Datum: shaft axis at the support's face; x right, y up, z forward, in mm.
- Oil tank of a vacuum pump: encloses the pumping cartridge, holds 1.5 L, collects exhaust gas and sheds heat. It must come off forwards.
- Support: flat, with a 0.8 gasket. M6 screws from behind at (±76, ±76) reach z 21. Hollow dowels, 8 across, surround the upper two and stand out 5.
- Cartridge: x −69 to 74, y −77 to 86, z to 188.5; beyond that only four screw heads, 8.5 across, at (±20, −48) and (±20, 14), reach z 194.
- Fan air: blows forward on both sides within y ±62, outside x ±72 (±85 at mid-height).
- Exhaust stub: M27 × 1.5, from above at x 39, z 136, seat at y 120, sealed by an O-ring 27 × 2.5.
- M16 × 1.5 plugs for filling and draining.
- Sight glass: 70 × 26 × 3, upright, centred at y 11, sealed by 3 mm cord.
- Sight frame: 32 × 112 × 8, holds the glass through a 0.8 cushion; two M5 screws from the front at x 0, 46.5 above and below the glass's centre. A label, 31 × 111, lies on either side at x ±38.
- Pressure: 0.5 bar.
- Room: 225 wide; base at y −104.
- 3,000 a year.

- **Process.** Fins, bosses and thin walls in one piece suit pressure die casting, and 3,000 a year carry the die. A380 walls are nominally 4 mm, with 0.6° of draft lengthwise. The gasket face, seats and threads are machined.
- **Cooling.** Fins 17.5 mm deep at 18 mm pitch stand in the fan's air on both sides. They thin outward, so that side slides can release them.
- **Joint.** Even over the full 198 × 222 mm outline, 0.5 bar is 2,200 N, or 550 N a screw. The screws pass a wider cored mouth and engage 10 mm of thread.
- **Removal.** The underside stays 4 mm above the base, so the casing slides off forwards.
- **Sight glass.** The pocket is 0.6 mm larger than the glass. The O-ring groove is 1.95 mm deep and the glass sits 0.3 mm above the floor, which squeezes the 3 mm cord by a quarter and keeps the glass off the pocket's floor.
- **Drain.** Its thread ends about 2 mm above the tank floor, so most of the old oil runs out.

The part in build123d (millimetres):

```python
"""Oil casing."""

import functools
import math
from build123d import *

PITCH = {5: 0.8, 6: 1, 8: 1.25}
DIE_STOCK = 0.6
THREAD = {"casing": 22, "frame": 10, "plug": 14, "tie rod": 17, "flange": 12.5, "plate": 18, "base": 23, "motor": 17, "foot": 8,
          "handle": 9.5, "guide": 12, "needle": 11, "stop": 17, "oilway": 13, "deck": 10.5, "reed": 9, "shroud": 10, "eye": 17, "oil pump": 9, "hub": 10, "earth": 11}  # tapped depths
HALF, BULGE, TOP, SHOULDER, TOP_HALF, WALL = 86, 99, 122, 109, 64, 4
CASING_END, CASING_BOTTOM, CASING_DRAFT, CROWN, BROW = 214, -100, 0.6, 2.5, 16
TANK_HALF, TANK_BULGE, TANK_BOTTOM, BAND = 68.5, 81.5, -90, 90
RIM, RIM_LENGTH, BLOCK_Y, BLOCK_LENGTH = 3.5, 6, 62, 28
FIN_FIRST, FIN_PITCH, FIN_COUNT, FIN_ROOT, FIN_TIP = 63, 18, 12, 4.8, 2.6
FIN_CENTRE = {-1: 228, 1: -186}  # the fins sweep up on the left and down on the right
EJECTOR_PADS = [(74, 139), (74, 92), (67, 52), (-67, 188), (-63, 163), (-60, 137), (-83, 82), (-52, 65), (-55, 16)]  # between the right side's fins
RIB_PITCH, RIB_GAP, RIB_GAPS = 18.5, 14, 6
GASKET = 0.8  # hard aramid-fibre jointing, which bears the screws' full preload
CASING_SCREWS = [(x, y) for x in (-76, 76) for y in (-76, 76)]  # through motor plate and support, outside the motor's flange
CASING_DOWELS, SLEEVE_D, SLEEVE_IN = CASING_SCREWS[1::2], 8, 5  # hollow dowels round the upper screws, shut in between two shoulders, carry gasket and casing
BLOCK_POCKET = (72, 82, 65, 70)
CORINGS = [(60, 68, 64.5, 90), (60, 81.5, 84, 98), (60, 68, -90, -64.5), (60, 82, -94.5, -84)]  # in the corner blocks
PANEL_Y = 11
PANEL_W = 32
PANEL_H = 112
PANEL_R = 3
LABEL_X = 38
LABEL_FLOOR = CASING_END - 1.8
FRAME_T = 8
FRAME_SCREW = 46.5
WINDOW = (56, 12)
GLASS, GLASS_T, GLASS_PLAY, CUSHION, GLASS_GAP = (70, 26), 3, 0.6, GASKET, 0.3
GLASS_RING = (63, 19)
GLASS_GROOVE = (4, 1.95)
FRAME_PAD = 12
FRAME_FLOOR = CASING_END - FRAME_T - 0.5
GLASS_FLOOR = FRAME_FLOOR - CUSHION - GLASS_T - GLASS_GAP
FRAME_SCREWS = [(0, PANEL_Y + s * FRAME_SCREW) for s in (-1, 1)]
DRAIN = (45, -74)
DRAIN_SEAT = CASING_END - 4.5
PLUG_D = 16
PLUG_SPOT = 23
FILLER, FILLER_SEAT = (-35, 170), 119
EXHAUST = (39, 136)
EXHAUST_THREAD = 27
PORT_SEAT = 120
EXHAUST_SPOT = 41
RING_SEAT_D = 33
RING_SEAT_DEPTH = 1.9
UP, DOWN = (Align.CENTER, Align.CENTER, Align.MIN), (Align.CENTER, Align.CENTER, Align.MAX)


def front(z):
    return Plane.XY.offset(z)


def on_front(points, z):
    return [Pos(x, y, z) for x, y in points]


def on_back(points, z):
    return [Pos(x, y, z) * Rot(180, 0, 0) for x, y in points]


def on_top(points, y):
    return [Pos(x, y, z) * Rot(-90, 0, 0) for x, z in points]


def on_side(points, x):
    return [Pos(x, y, z) * Rot(0, math.copysign(90, x), 0) for y, z in points]


def holes(places, d, depth):
    with Locations(*places):
        Cylinder(d / 2, depth, align=DOWN, mode=Mode.SUBTRACT)


def tapped(places, d, depth):
    holes(places, d, depth)
    holes(places, round(d - PITCH[d] + 0.01, 1), depth + 2.5 * PITCH[d])


def reamed(places, d, depth):
    holes(places, d, depth)
    holes(places, d - 0.2, depth + 0.6)


def spot_faces(places, d, height=10):
    with Locations(*places):
        Cylinder(d / 2, height, align=UP, mode=Mode.SUBTRACT)


def bosses(places, d, height, draft=2, mode=Mode.ADD):
    with Locations(*places):
        Cone(d / 2, d / 2 - height * math.tan(math.radians(draft)), height, align=UP, mode=mode)


def drafted(sketch, start, end, draft):
    """A prism along z that narrows from start to end."""
    with BuildPart(mode=Mode.PRIVATE) as prism:
        with BuildSketch():
            add(sketch)
        extrude(amount=abs(end - start), taper=draft)
        if end < start:
            mirror(about=Plane.XY, mode=Mode.REPLACE)
    return Pos(0, 0, start) * prism.part


def patch(x0, x1, y0, y1, r=0):
    with BuildSketch(mode=Mode.PRIVATE) as sketch:
        with Locations(((x0 + x1) / 2, (y0 + y1) / 2)):
            Rectangle(abs(x1 - x0), abs(y1 - y0))
        if r:
            fillet(sketch.vertices(), r)
    return sketch.sketch


def track(points, width):
    """What a cutter of that width clears along the points."""
    with BuildSketch(mode=Mode.PRIVATE) as sketch:
        for a, b in zip(points, points[1:]):
            SlotCenterPoint((Vector(a) + Vector(b)) / 2, b, width)
    return sketch.sketch


def outline(bottom, grow=0):
    half, shoulder, top_half = HALF + grow, SHOULDER + grow / 2, TOP_HALF + grow / 4
    with BuildSketch(mode=Mode.PRIVATE) as sketch:
        Polygon((-half, bottom), (half, bottom), (half, shoulder), (top_half, TOP + grow), (-top_half, TOP + grow), (-half, shoulder), align=None)
        fillet(sketch.vertices().filter_by_position(Axis.Y, 0, 200), 4)
        Circle(BULGE + grow)
    return sketch.sketch


def tank(grow, bottom=-120, top=120):
    with BuildSketch(mode=Mode.PRIVATE) as sketch:
        add(patch(-TANK_HALF - grow, TANK_HALF + grow, bottom, top, 4))
        Circle(TANK_BULGE + grow)
    return sketch.sketch


def oil_room():
    with BuildSketch(mode=Mode.PRIVATE) as sketch:
        add(outline(0, -WALL))
        add(patch(-100, 100, -100, BAND + WALL), mode=Mode.SUBTRACT)
        add(tank(-WALL, TANK_BOTTOM + WALL, SHOULDER))
        add([patch(s * (TANK_HALF - WALL - 8), s * (TANK_HALF - WALL), CASING_BOTTOM + 5, -70, 3) for s in (-1, 1)])
    return sketch.sketch


def corings():
    return [patch(s * x0, s * x1, y0, y1, 2) for s in (-1, 1) for x0, x1, y0, y1 in CORINGS]


def fin_field(side):
    """The hollows between the fins of one side."""
    centre, starts = FIN_CENTRE[side], [side * (k * FIN_PITCH - FIN_FIRST) for k in range(FIN_COUNT)]
    with BuildPart(mode=Mode.PRIVATE) as wall:
        extrude(tank(RIM), RIM_LENGTH + 2)
        split(bisect_by=Plane((side * TANK_BULGE, 0, RIM_LENGTH), z_dir=(-side * 0.05, 0, -1)))
        add(drafted(tank(0), 0, CASING_END + 2, CASING_DRAFT))
        bosses([on_side([(y, z)], TANK_HALF - 1 - z * math.tan(math.radians(CASING_DRAFT)))[0] for y, z in EJECTOR_PADS], 6.5, 1.5, 10)
    with BuildPart(mode=Mode.PRIVATE) as field:
        with BuildSketch(Plane.ZY.offset(-side * 102)):
            Polygon((-5, -BLOCK_Y - 1), (BLOCK_LENGTH, -BLOCK_Y - 1), (BLOCK_LENGTH, -110), (230, -110), (230, BAND + 1), (BLOCK_LENGTH, BAND + 1), (BLOCK_LENGTH, BLOCK_Y + 1), (-5, BLOCK_Y + 1), align=None)
        extrude(amount=42, dir=(-side, 0, 0))
        draft(field.faces().filter_by(Axis.X, reverse=True), Plane((side * 102, 0, 0), z_dir=(-side, 0, 0)), 2)
        add(wall.part, mode=Mode.SUBTRACT)
        axis = Axis((0, centre, 0), (side, 0, 0))
        for y in starts:
            # the fin that would graze the top band stops short of it, with a drafted end
            first, lean = (math.degrees(math.acos((BAND - 5 - centre) / (y - centre))), 3) if BAND < y < BAND + FIN_PITCH else (-5, 0)
            with BuildSketch(mode=Mode.PRIVATE) as fin:
                Polygon(*[(side * 59, y - FIN_ROOT / 2), (side * 103, y - FIN_TIP / 2), (side * 103, y + FIN_TIP / 2), (side * 59, y + FIN_ROOT / 2)][::side], align=None)
            end = fin.sketch.rotate(Axis((side * TANK_HALF, 0, 0), (0, -side, 0)), lean)
            revolve(end.rotate(axis, first), axis, 150, mode=Mode.SUBTRACT)
    return field.part


@functools.cache
def casing_casting():
    start, inner_end = GASKET - DIE_STOCK, CASING_END - WALL - 2
    brow = Plane((0, TOP - BROW - 2, CASING_END), z_dir=(0, -2, -3))
    with BuildPart() as room:
        add(drafted(oil_room(), 0, inner_end, CASING_DRAFT))
        split(bisect_by=brow.offset(WALL))
        add(drafted(patch(-21, 21, PANEL_Y - 61, PANEL_Y + 61, 6), inner_end + 1, FRAME_FLOOR - WALL - 0.5, 5), mode=Mode.SUBTRACT)
        add(drafted(patch(-17.5, 17.5, PANEL_Y - 41, PANEL_Y + 41, 15), inner_end, GLASS_FLOOR - WALL - 0.5, 3), mode=Mode.SUBTRACT)
        bosses(on_back(FRAME_SCREWS, inner_end), 13.5, 18, mode=Mode.SUBTRACT)
        bosses(on_back([DRAIN], inner_end + 1), 29, 11, mode=Mode.SUBTRACT)
        for (x, z), half, y in ((EXHAUST, 20, PORT_SEAT - 9), (FILLER, 15, FILLER_SEAT - 8)):
            add(drafted(patch(x - half, x + half, y, 130, 3), inner_end + 1, z - half, CASING_DRAFT), mode=Mode.SUBTRACT)
    with BuildPart() as casing:
        add(drafted(outline(CASING_BOTTOM), start, CASING_END + 5, CASING_DRAFT))
        with BuildSketch(Plane.XZ):  # crowned end
            with BuildLine():
                arc = ThreePointArc((-100, CASING_END - CROWN), (0, CASING_END), (100, CASING_END - CROWN))
                Polyline(arc @ 1, (100, 230), (-100, 230), arc @ 0)
            make_face()
        extrude(amount=130, both=True, mode=Mode.SUBTRACT)
        split(bisect_by=brow)
        fillet(casing.edges().filter_by(lambda e: e.bounding_box().min.Z > CASING_END - 2 * BROW and e.center().Y > BLOCK_Y), 2)
        for side in (-1, 1):
            split(bisect_by=Plane((side * RIB_PITCH * 3, CASING_BOTTOM, start), z_dir=(-side * 0.026, 1, -math.tan(math.radians(CASING_DRAFT)))))
            add(fin_field(side), mode=Mode.SUBTRACT)
        with GridLocations(RIB_PITCH, 0, RIB_GAPS, 1):  # ribs under the tank
            add(drafted(patch(-RIB_GAP / 2, RIB_GAP / 2, -110, TANK_BOTTOM + 2, 2.5), CASING_END + 1, RIM_LENGTH, CASING_DRAFT), mode=Mode.SUBTRACT)
        panel = patch(-PANEL_W / 2 - 0.8, PANEL_W / 2 + 0.8, PANEL_Y - PANEL_H / 2 - 0.8, PANEL_Y + PANEL_H / 2 + 0.8, PANEL_R + 0.8)
        for x, floor in ((-LABEL_X, LABEL_FLOOR), (0, FRAME_FLOOR - 0.5), (LABEL_X, LABEL_FLOOR)):
            add(Pos(x, 0) * drafted(panel, CASING_END + 0.5, floor, 3), mode=Mode.SUBTRACT)
        bosses(on_front(FRAME_SCREWS, FRAME_FLOOR - 0.5), FRAME_PAD, 0.5 + DIE_STOCK, 10)
        add(drafted(upright_slot(GLASS, -1, PANEL_Y), FRAME_FLOOR + 0.5, GLASS_FLOOR + DIE_STOCK, 3), mode=Mode.SUBTRACT)
        add(room.part, mode=Mode.SUBTRACT)
        add([drafted(coring, 0, BLOCK_LENGTH - WALL, 2) for coring in corings()], mode=Mode.SUBTRACT)
        x0, x1, y0, y1 = BLOCK_POCKET
        add([drafted(patch(s * x0, s * x1, t * y0, t * y1, 2), 0, BLOCK_LENGTH - 2 * WALL, 2) for s in (-1, 1) for t in (-1, 1)], mode=Mode.SUBTRACT)
        bosses(on_front(CASING_SCREWS, 0), 7.4, 11, 2, Mode.SUBTRACT)
        bosses(on_front(CASING_SCREWS, 10), 4.7, 14.5, 1.2, Mode.SUBTRACT)
        bosses(on_back(FRAME_SCREWS, FRAME_FLOOR + DIE_STOCK), 3.7, THREAD["frame"] + 1, 2, Mode.SUBTRACT)
        bosses(on_back([DRAIN], CASING_END), 14, 14, 2, Mode.SUBTRACT)
    return casing.part


def upright_slot(size, grow=0, y=0):
    reach = (size[0] - size[1]) / 2
    return track([(0, y - reach), (0, y + reach)], size[1] + grow)


with BuildPart() as casing:
    add(casing_casting())
    split(bisect_by=front(GASKET))
    tapped(on_back(CASING_SCREWS, GASKET), 6, THREAD["casing"])
    reamed(on_back(CASING_DOWELS, GASKET), SLEEVE_D, SLEEVE_IN)
    extrude(Pos(0, 0, GLASS_FLOOR) * upright_slot(GLASS, GLASS_PLAY, PANEL_Y), 8, mode=Mode.SUBTRACT)
    extrude(Pos(0, 0, GLASS_FLOOR) * upright_slot(WINDOW, 0, PANEL_Y), -8, mode=Mode.SUBTRACT)
    with BuildSketch(front(GLASS_FLOOR)):
        add(upright_slot(GLASS_RING, GLASS_GROOVE[0], PANEL_Y))
        add(upright_slot(GLASS_RING, -GLASS_GROOVE[0], PANEL_Y), mode=Mode.SUBTRACT)
    extrude(amount=-GLASS_GROOVE[1], mode=Mode.SUBTRACT)
    spot_faces(on_front(FRAME_SCREWS, FRAME_FLOOR), FRAME_PAD + 2)
    tapped(on_front(FRAME_SCREWS, FRAME_FLOOR), 5, THREAD["frame"])
    plugs = on_front([DRAIN], DRAIN_SEAT) + on_top([FILLER], FILLER_SEAT)  # M16 x 1.5 for DIN 908 plugs
    spot_faces(plugs, PLUG_SPOT)
    holes(plugs, PLUG_D, THREAD["plug"])
    exhaust = on_top([EXHAUST], PORT_SEAT)
    spot_faces(exhaust, EXHAUST_SPOT)
    holes(exhaust, RING_SEAT_D, RING_SEAT_DEPTH)
    holes(exhaust, EXHAUST_THREAD, THREAD["plug"])

result = casing.part
```
